A linear axis needs a fixed guard over its ball screw. It spans from end cover to end cover, and the moving carriage passes around it. Heights are from the axis's underside, y from the centre line.

- Rests on lands at z 79.5 on both end covers; M4 threads at y ±25, 539 mm apart lengthwise.
- Faces of the end covers: 552 mm apart.
- The carriage leaves a channel between y ±39.5. Its floor is at z 72, but a central hump, out to y ±32, rises to z 77.5. A load plate crosses at z 88.
- No contact with the carriage in normal running.
- A hand may lean on mid-span with 200 N; no lasting bend.
- Dry indoor use. 3,000 a year, in several lengths.

The same section is needed in several lengths, so it is extruded in 6063-T6, sawn to 551 mm, countersunk and anodised. That leaves 0.5 mm to each end cover.

The room is shallow, so depth goes where the carriage allows it. Lips 4.5 mm wide run down to z 75 outside the hump, 3 mm above the channel's floor. The cover is 76 mm wide, 1.5 mm clear of the channel on each side. The crown is a 3 mm arch topping out at z 85.5, which leaves 2.5 mm under a load plate. Flat lands at z 79.5 take the screws and pass 2 mm above the hump.

With 200 N at mid-span the moment is 200 × 539 / 4 = 27,000 N mm. The section modulus is about 240 mm³, so the lips see some 113 MPa, below yield. The cover sags about 6 mm under that hand and would touch a carriage below it, then springs back.

The model, in build123d:

```python
"""Top cover."""

import math
from build123d import *

STROKE = 350
PROFILE_L = STROKE + 180
ARCH_R = 180
TOP_W, TOP_CROWN, TOP_LIP_Z = 76, 85.5, 75
TOP_WALL, TOP_LIP_W = 3, 4.5
TOP_LAND_Y, TOP_LAND_Z = 19, 79.5  # flat lands under the screws
TOP_GAP = 0.5  # to the end covers
TOP_SCREW_Y, TOP_SCREW_END, TOP_SCREW_Z, TOP_SINK_D = 25, 6, 83, 9
IDLE_STEP = 9
DRIVE_STEP = 13
TOP_X0, TOP_X1 = TOP_GAP - IDLE_STEP, PROFILE_L + DRIVE_STEP - TOP_GAP
TOP_L = TOP_X1 - TOP_X0
TOP_SCREWS = [(x, side * TOP_SCREW_Y) for x in (TOP_SCREW_END, TOP_L - TOP_SCREW_END) for side in (-1, 1)]
LOW = (Align.CENTER, Align.CENTER, Align.MIN)


def rounded(corners):
    """A polygon from corners (u, v) or (u, v, radius)."""
    with BuildSketch() as shape:
        Polygon(*[c[:2] for c in corners], align=None)
        for radius in sorted({c[2] for c in corners if len(c) == 3}):
            places = [c[:2] for c in corners if c[2:] == (radius,)]
            fillet([v for v in shape.vertices() if any(math.dist((v.X, v.Y), p) < 1e-6 for p in places)], radius)
    return shape.sketch


def symmetric(half):
    """A section from the corners of its right half, listed upward."""
    return rounded([*half, *[(-c[0], *c[1:]) for c in reversed(half)]])


def arch(crown, radius=ARCH_R):
    with BuildSketch() as disc:
        with Locations((0, crown - radius)):
            Circle(radius, align=(Align.CENTER, Align.CENTER))
    return disc.sketch


def top_cover_section():
    inside = TOP_W / 2 - TOP_LIP_W
    with BuildSketch() as hollow:
        add(symmetric([(inside, TOP_LIP_Z - 1), (inside, TOP_LAND_Z, 0.5), (TOP_LAND_Y, TOP_LAND_Z, 1), (TOP_LAND_Y - 4, TOP_LAND_Z + 4)]))
        add(arch(TOP_CROWN - TOP_WALL, ARCH_R - TOP_WALL), mode=Mode.INTERSECT)
    with BuildSketch() as section:
        add(symmetric([(TOP_W / 2, TOP_LIP_Z), (TOP_W / 2, TOP_CROWN + 1)]))
        add(arch(TOP_CROWN), mode=Mode.INTERSECT)
        fillet(section.vertices().filter_by(lambda v: abs(v.X) > inside and v.Y > TOP_LAND_Z), 1.5)
        add(hollow.sketch, mode=Mode.SUBTRACT)
        fillet(section.vertices().group_by(Axis.Y)[0], 0.5)
    return section.sketch


with BuildPart() as cover:
    extrude(Plane.YZ * top_cover_section(), TOP_L, dir=(1, 0, 0))
    with Locations(*[(x, y, TOP_SCREW_Z) for x, y in TOP_SCREWS]):  # for ISO 10642 M4
        CounterSinkHole(4.5 / 2, TOP_SINK_D / 2, counter_sink_angle=90)
        Cylinder(TOP_SINK_D / 2, TOP_CROWN - TOP_SCREW_Z, align=LOW, mode=Mode.SUBTRACT)

result = cover.part
```
